Design the piece that joins the plastic front cover of a bench instrument's base to a side panel, one at each side. Technicians take the cover off for every pump service, working from outside the panels.

The datum is the edge where the cover's rear face meets the panel's inner face, at mid height. The panel has two 4.5 mm holes, 25 above and below, 11 behind the cover. The cover has two 2.3 mm pilot holes, 10 deep, at the same heights and 11 inboard of the panel.

On the right, an inner wall stands 12 mm inboard of the panel. It has a notch 74 high that leaves 6 mm free behind the cover. The cover weighs 0.6 kg, and a 40 N push on its hatch may land on one side. Yearly need: 500.

Two faces at a right angle call for an angle piece: 2 mm aluminium 5052, laser cut, bent once and tumbled because hands reach it.

The leg along the panel has two 5.4 mm holes for M4 clinch nuts. The screws that are undone at each service then turn in metal threads, while the tapping screws in the plastic stay put. They pass 3.4 mm holes in the other leg.

Both legs are 20 mm long, which leaves 9 beyond the hole centres. The length of 70 passes the 74 mm notch. The 40 N push at 11 mm gives 440 N mm on a section of 70 x 2² / 6 = 47 mm³, or 9 MPa, so no gusset is needed. The hole pattern is symmetrical, and one pattern serves left and right.

The model, in FreeCAD:

```python
"""Surround bracket, drawn on its side. The origin is the brief's datum; X runs along the height, Y to the rear and Z outward to the panel."""

import math

import FreeCAD as App
import Part
from FreeCAD import Vector

X, Y, Z = Vector(1, 0, 0), Vector(0, 1, 0), Vector(0, 0, 1)
CLEAR = {2.9: 3.4, 3: 3.4, 4: 4.5, 5: 5.5, 6: 6.6}
CLINCH_HOLE = {3: 4.2, 4: 5.4}
SHEET = 2
FLANGE = 20
SEAM = 11
BRACKET_H = 70
BRACKET_PITCH = 50


def pair(centre, span):
    return [centre + span * i for i in (-0.5, 0.5)]


def rods(d, spots, way, length):
    return [Part.makeCylinder(d / 2, length, s, way) for s in spots]


def section(x, length=FLANGE, t=SHEET):
    """The sheet with a leg folded along its outer edge; the inner radius is one thickness."""
    outer = 2 * t

    def bend(r, angle):
        a = math.radians(angle)
        return Vector(x, outer + r * math.cos(a), -outer + r * math.sin(a))

    top, back = Vector(x, length, 0), Vector(x, length, -t)
    tip, inside = Vector(x, 0, -length), Vector(x, t, -length)
    edges = [
        Part.LineSegment(top, bend(outer, 90)).toShape(),
        Part.Arc(bend(outer, 90), bend(outer, 135), bend(outer, 180)).toShape(),
        Part.LineSegment(bend(outer, 180), tip).toShape(),
        Part.LineSegment(tip, inside).toShape(),
        Part.LineSegment(inside, bend(t, 180)).toShape(),
        Part.Arc(bend(t, 180), bend(t, 135), bend(t, 90)).toShape(),
        Part.LineSegment(bend(t, 90), back).toShape(),
        Part.LineSegment(back, top).toShape(),
    ]
    return Part.Face(Part.Wire(edges))


def make_surround_bracket():
    bracket = section(-BRACKET_H / 2).extrude(X * BRACKET_H)
    holes = rods(CLINCH_HOLE[4], pair(Vector(0, SEAM, 0), X * BRACKET_PITCH), -Z, SHEET)
    holes += rods(CLEAR[2.9], pair(Vector(0, 0, -SEAM), X * BRACKET_PITCH), Y, SHEET)
    return bracket.cut(holes)


result = make_surround_bracket()
Part.show(result)
```
